This body joins a robot to two sliding gripper jaws and holds 8 bar air, in coolant; it must be light, 600 are needed a year, and heights count from its finger-side face. At 55 mm an adapter meets it with four M5 on 52 x 32 and two 4 mm dowels 52 apart; at 50 sits a cover, 44.2 wide, with a 34.9 spigot and M4 screws on 28.6 x 34; below, a 34.9 piston travels 9 mm up from 29, its 9.91 rod leading to a wedge whose top reaches 23.5. The jaws slide lengthwise at 13.5, each with a 21.94 barrel and three 1.94 teeth a side, 5.3 apart and 20.92 across, bringing 22.5 N m or 750 N; a plate closes the bottom over a gasket 2.1 wide and 1.5 thick, and switches 5 wide lie alongside. Air comes in through two M5 ports in the front, 40 apart at 45, or down through the cover; an M5 port, at 41.5 in the left end, vents the jaw chamber through a breather whose membrane stops water or, for fast cycling in coolant, through a vent or purge line in the breather's place.

Low mass, and slots and bores that must run true to each other, call for one block of 7075, milled on six sides. At 600 a year a casting die would not pay. Hard anodising makes the aluminium itself the running surface.

The tooth slots are 2 mm high and 21 mm across and the jaw bores 22 mm. That leaves 0.06 mm of play on the teeth's height and on the barrel, 0.035 mm once coated, and 0.08 mm across the teeth, 0.055 mm once coated. Seals in grooves near the ends keep coolant out.

The jaw chamber is 24 mm high and the cylinder floor lies at 29 mm. The 5 mm web between them holds the rod seal. The 35 mm cylinder opens through a 20° ramp to 36.2 mm, so rings enter without being cut.

The gasket lies in a closed groove, 3.5 mm wide and 1.15 mm deep, and the plate seats on metal. Grooves 5.2 mm wide and 5 mm deep along both long sides take the switches.

CAD program (CadQuery, mm):

```python
"""Housing."""

from math import radians, sqrt, tan
import cadquery as cq

TAP_DRILL = {3: 2.5, 4: 3.3, 5: 4.2, 6: 5.0}
CLEAR = {3: 3.4, 4: 4.5, 5: 5.5, 6: 6.6}
DRILL_POINT = 140
EDGE = 0.3
FINE_EDGE = 0.2
LENGTH, DEPTH, HEIGHT, CORNER_R = 86, 42, 55, 5
PEDESTAL_L, SHOULDER_Z = 63, 30
SEAT_L, SEAT_Z = 45, 50
RECESS_L, RECESS_W, RECESS_DEPTH, LABEL_Z = 43.5, 11, 0.8, 23
GROOVE_W, GROOVE_DEPTH, GROOVE_Z = 5.2, 5, 14
CLAMP_X, CLAMP_Y = 38, 17.5
MOUNT_X, MOUNT_Y, MOUNT_BORE_D, DOWEL_D = 26, 16, 7.4, 4
MOUNT_THREAD, MOUNT_BORE_Z, DOWEL_DRILL, DOWEL_DEPTH = 10, 41, 3.8, 8
SIDE_Z, SIDE_BORE_D = 35, 9
SIDE_BORE_DEPTH = 18
PORT_X, PORT_Z = 20, 45
PORT_THREAD, PORT_DRILL = 6.7, 8
DIRECT_X = 18
DIRECT_Y = 9.5
GALLERY_D, RISER_D, OVERRUN = 2.8, 2, 1
CROSS_Z = 45.3
CROSS_THREAD = 5.5
INLET_L = 19
SCALLOP_H, SCALLOP_DEPTH = 2.2, 0.5  # deeper than the piston seal stands out
NOTCH_D, NOTCH_H, NOTCH_AT = 14, 1.5, (12.5, 6.5)
VENT_X = -20.3
VENT_Y = 4
VENT_Z = 41.5
VENT_D = 3.3
BORE_D, FLOOR_Z, ROD_D = 35, 29, 10
LEAD_ANGLE = 30
LEAD_L = EDGE / tan(radians(LEAD_ANGLE))
RAMP_ANGLE, BORE_RAMP = 20, 0.6  # the mouth is wider than the piston seal and the cover's O-ring
BORE_RAMP_L = BORE_RAMP / tan(radians(RAMP_ANGLE))
JAW_Z = 13.5
RIB_X, CORE_W, CORE_H, GUIDE_R = 19.5, 15, 24, 4.5  # the ribs between the slots end where the bores begin
GUIDE_W, TOOTH_T, TOOTH_PITCH, TEETH, RUNOUT_R = 21, 2, 5.3, 3, 7.5
JAW_BORE_D, EXIT_D = 22, 22.4  # the lip outside the seal never touches the barrel
GUIDE_L = 2 * (RIB_X + GUIDE_R)
QUAD_DEPTH = 1.5
QUAD_GROOVE = 2.2
JAW_GROOVE_D, JAW_SEAL_X = 24.9, 40.7
ROD_SEAL_Z = (CORE_H + FLOOR_Z) / 2
GLAND_LAND, GLAND_W, GLAND_DEPTH = 1.2, 3.5, 1.15  # the gasket's groove, with a wall on both sides all round
COVER_SCREW_X, COVER_SCREW_Y = 14.3, 17
COVER_THREAD, COVER_DRILL = 9, 11
PIN_AT = (8, 18.6)
PIN_D = 2
PIN_DRILL = 1.8
PIN_SEAT = 3.5
PLATE_SCREW_X, PLATE_SCREW_Y, PLATE_THREAD, PLATE_DRILL = 16, 15.5, 8, 9.5
SIDES = (1, -1)
MOUNT_HOLES = [(i * MOUNT_X, j * MOUNT_Y) for i in SIDES for j in SIDES]
DOWEL_HOLES = [(i * MOUNT_X, 0) for i in SIDES]
COVER_HOLES = [(i * COVER_SCREW_X, j * COVER_SCREW_Y) for i in SIDES for j in SIDES]
PLATE_HOLES = [(i * PLATE_SCREW_X, j * PLATE_SCREW_Y) for i in SIDES for j in SIDES]
CLAMP_HOLES = [(i * CLAMP_X, j * CLAMP_Y) for j in SIDES for i in (1, 0, -1)]
TOOTH_LEVELS = [(n - (TEETH - 1) / 2) * TOOTH_PITCH for n in range(TEETH)]
EXIT_L, JAW_BORE_L = LENGTH / 2 - JAW_SEAL_X, LENGTH / 2 - RIB_X
VENT_L = PEDESTAL_L / 2 + VENT_X
GALLERY_L = DEPTH / 2 + DIRECT_Y + OVERRUN / 2
RISER_L = {1: SEAT_Z - FLOOR_Z - OVERRUN / 2, -1: SEAT_Z - PORT_Z}  # the right side closes, the left side opens
CROSS_L = PEDESTAL_L / 2 - DIRECT_X + OVERRUN / 2


def point_of(d):
    """Height of a drill's point."""
    return d / 2 / tan(radians(DRILL_POINT / 2))


def mouth(at, outward):
    """The place of a hole or fastener whose axis leaves the metal along the normal of the named plane outward."""
    return cq.Workplane(outward, origin=at).plane.location


def turned(outline):
    """A solid of revolution about z from (radius, z) corners."""
    return cq.Workplane("XZ").polyline(outline).close().revolve(360, (0, 0, 0), (0, 1, 0)).val()


def drill(part, places, *steps, edge=EDGE, lead=None, point=True):
    """Cuts a stepped hole with a chamfered mouth at each place; steps are (diameter, depth), widest first."""
    outline, top = [(0, 0)], 0
    if edge:
        outline.append((steps[0][0] / 2 + edge, 0))
        top = lead or edge
    for d, depth in steps:
        outline += [(d / 2, -top), (d / 2, -depth)]
        top = depth
    cutter = turned(outline + [(0, -top - point * point_of(d))])
    for place in places:
        part = part.cut(cutter.moved(place))
    return part


def rounded(length, width, radius, height, z=0):
    """A block with rounded upright edges, standing on the level z."""
    block = cq.Workplane(origin=(0, 0, z)).rect(length, width).extrude(height)
    return block.edges("|Z").fillet(radius)


def band(width):
    """Length, width and corner radius of the outer and the inner edge of a band along the gasket's groove."""
    offsets = [GLAND_LAND + (GLAND_W + i * width) / 2 for i in SIDES]
    return [(GUIDE_L + 2 * offset, CORE_W + 2 * offset, GUIDE_R + offset) for offset in offsets]


def scallop_centre(depth):
    """The middle of the scallop's arc where its lower ramp lies so deep in the cylinder's wall."""
    toward = cq.Vector(-sqrt((BORE_D / 2) ** 2 - DIRECT_Y ** 2), DIRECT_Y, 0).normalized()
    drop = (SCALLOP_DEPTH - depth) / tan(radians(LEAD_ANGLE))
    return toward * ((BORE_D - NOTCH_D) / 2 + depth) + cq.Vector(0, 0, CROSS_Z - SCALLOP_H / 2 - drop)


front, back = -DEPTH / 2, DEPTH / 2
up, down, fore, left, right = "XY", "YX", "XZ", "ZY", "YZ"
sideways = {1: right, -1: left}

# Pedestal with its two rails
seat = cq.Workplane(origin=(0, 0, SEAT_Z)).box(SEAT_L, DEPTH, HEIGHT - SEAT_Z, centered=(True, True, False))
pedestal = (
    cq.Workplane(origin=(0, 0, SHOULDER_Z - 1))
    .box(PEDESTAL_L, DEPTH, HEIGHT - SHOULDER_Z + 1, centered=(True, True, False))
    .cut(seat)
    .edges("#Y or >Z")
    .chamfer(EDGE)
)
# Guide section
guide = (
    rounded(LENGTH, DEPTH, CORNER_R, SHOULDER_Z)
    .faces(">Z").edges().chamfer(EDGE)
    .faces("<Z").edges().chamfer(FINE_EDGE)
)
housing = pedestal.union(guide)
# Sensor grooves
grooves = cq.Workplane("YZ").pushPoints([(front, GROOVE_Z), (back, GROOVE_Z)])
housing = housing.cut(grooves.rect(2 * GROOVE_DEPTH, GROOVE_W).extrude(LENGTH / 2, both=True))
housing = housing.cut(grooves.polygon(4, GROOVE_W + 2 * EDGE).extrude(LENGTH / 2, both=True))
# Label recess
housing = housing.cut(
    cq.Workplane("XZ", origin=(0, front, LABEL_Z)).slot2D(RECESS_L, RECESS_W).extrude(-RECESS_DEPTH)
)
housing = housing.edges(
    cq.selectors.BoxSelector(
        (-RECESS_L / 2 - 0.1, front - 0.1, LABEL_Z - RECESS_W / 2 - 0.1),
        (RECESS_L / 2 + 0.1, front + 0.1, LABEL_Z + RECESS_W / 2 + 0.1),
    )
).chamfer(FINE_EDGE)
# Jaw chamber, the slots for the jaws' teeth, and the gasket's groove
housing = housing.cut(rounded(GUIDE_L, CORE_W, GUIDE_R, CORE_H))
housing = housing.edges(
    cq.selectors.BoxSelector(
        (-GUIDE_L / 2 - 0.1, -CORE_W / 2 - 0.1, -0.1),
        (GUIDE_L / 2 + 0.1, CORE_W / 2 + 0.1, 0.1),
    )
).chamfer(EDGE)
for z in TOOTH_LEVELS:
    housing = housing.cut(rounded(2 * (RIB_X + RUNOUT_R), GUIDE_W, RUNOUT_R, TOOTH_T, JAW_Z + z - TOOTH_T / 2))
outer, inner = band(GLAND_W)
housing = housing.cut(rounded(*outer, GLAND_DEPTH).cut(rounded(*inner, GLAND_DEPTH)))
# Cylinder, rod passage and jaw bores with their seal grooves
housing = drill(housing, [mouth((0, 0, SEAT_Z), up)], (BORE_D, SEAT_Z - FLOOR_Z), edge=BORE_RAMP, lead=BORE_RAMP_L, point=False)
housing = drill(housing, [mouth((0, 0, CORE_H), down)], (ROD_D, FLOOR_Z - CORE_H), lead=LEAD_L)
housing = drill(housing, [mouth((i * LENGTH / 2, 0, JAW_Z), sideways[i]) for i in SIDES], (EXIT_D, EXIT_L), (JAW_BORE_D, JAW_BORE_L), lead=LEAD_L, point=False)
housing = housing.cut(
    cq.Workplane(origin=(0, 0, ROD_SEAL_Z)).circle(ROD_D / 2 + QUAD_DEPTH).extrude(QUAD_GROOVE / 2, both=True)
)
for i in SIDES:
    housing = housing.cut(
        cq.Workplane("YZ", origin=(i * JAW_SEAL_X, 0, JAW_Z)).circle(JAW_GROOVE_D / 2).extrude(QUAD_GROOVE / 2, both=True)
    )
# Mounting holes
housing = drill(housing, [mouth((x, y, HEIGHT), up) for x, y in MOUNT_HOLES], (5, MOUNT_THREAD), (TAP_DRILL[5], HEIGHT - MOUNT_BORE_Z))
housing = drill(housing, [mouth((x, y, 0), down) for x, y in MOUNT_HOLES], (MOUNT_BORE_D, MOUNT_BORE_Z), edge=0, point=False)
housing = drill(housing, [mouth((x, y, HEIGHT), up) for x, y in DOWEL_HOLES], (DOWEL_D, DOWEL_DEPTH), (DOWEL_DRILL, DOWEL_DEPTH + OVERRUN))
housing = drill(housing, [mouth((i * MOUNT_X, front, SIDE_Z), fore) for i in SIDES], (SIDE_BORE_D, SIDE_BORE_DEPTH), (CLEAR[5], DEPTH), edge=FINE_EDGE)
# Threads for the cover and the sensor clamps
housing = drill(housing, [mouth((x, y, SEAT_Z), up) for x, y in COVER_HOLES], (4, COVER_THREAD), (TAP_DRILL[4], COVER_DRILL))
housing = drill(housing, [mouth((x, y, 0), down) for x, y in CLAMP_HOLES], (3, GROOVE_Z - OVERRUN), (TAP_DRILL[3], GROOVE_Z + OVERRUN), edge=FINE_EDGE)
housing = drill(housing, [mouth((x, y, 0), down) for x, y in PLATE_HOLES], (3, PLATE_THREAD), (TAP_DRILL[3], PLATE_DRILL), edge=FINE_EDGE)
housing = drill(housing, [mouth((*PIN_AT, SEAT_Z), up)], (PIN_D, PIN_SEAT), (PIN_DRILL, PIN_SEAT + OVERRUN), edge=FINE_EDGE)
# Air ports
for i in SIDES:
    housing = drill(housing, [mouth((i * PORT_X, front, PORT_Z), fore)], (5, PORT_THREAD), (TAP_DRILL[5], PORT_DRILL), (GALLERY_D, GALLERY_L), edge=FINE_EDGE)
    housing = drill(housing, [mouth((i * PEDESTAL_L / 2, DIRECT_Y, CROSS_Z), sideways[i])], (3, CROSS_THREAD), (TAP_DRILL[3], CROSS_L), edge=FINE_EDGE)
    housing = drill(housing, [mouth((i * DIRECT_X, DIRECT_Y, SEAT_Z), up)], (RISER_D, RISER_L[i]), edge=0)
housing = housing.cut(cq.Workplane(origin=(*NOTCH_AT, FLOOR_Z)).circle(NOTCH_D / 2).extrude(NOTCH_H))
# The inlet over the piston ends in a ramped scallop, so that the piston seal passes clear of its edge
housing = drill(housing, [mouth((-PEDESTAL_L / 2, DIRECT_Y, CROSS_Z), left)], (RISER_D, INLET_L), edge=0)
deepest = scallop_centre(SCALLOP_DEPTH)
for way in (cq.Vector(0, 0, SCALLOP_H), scallop_centre(-EDGE) - deepest):
    arc = cq.Wire.makeCircle(NOTCH_D / 2, deepest, cq.Vector(0, 0, 1))
    housing = housing.cut(cq.Workplane(obj=cq.Solid.extrudeLinear(arc, [], way)))
# Vent and purge port M5 of the jaw chamber, in the pedestal's left end, which no bracket or finger covers
housing = drill(housing, [mouth((VENT_X, VENT_Y, CORE_H), down)], (VENT_D, VENT_Z - CORE_H), edge=0)
housing = drill(housing, [mouth((-PEDESTAL_L / 2, VENT_Y, VENT_Z), left)], (5, PORT_THREAD), (TAP_DRILL[5], PORT_DRILL), (RISER_D, VENT_L), edge=FINE_EDGE)

result = housing
```
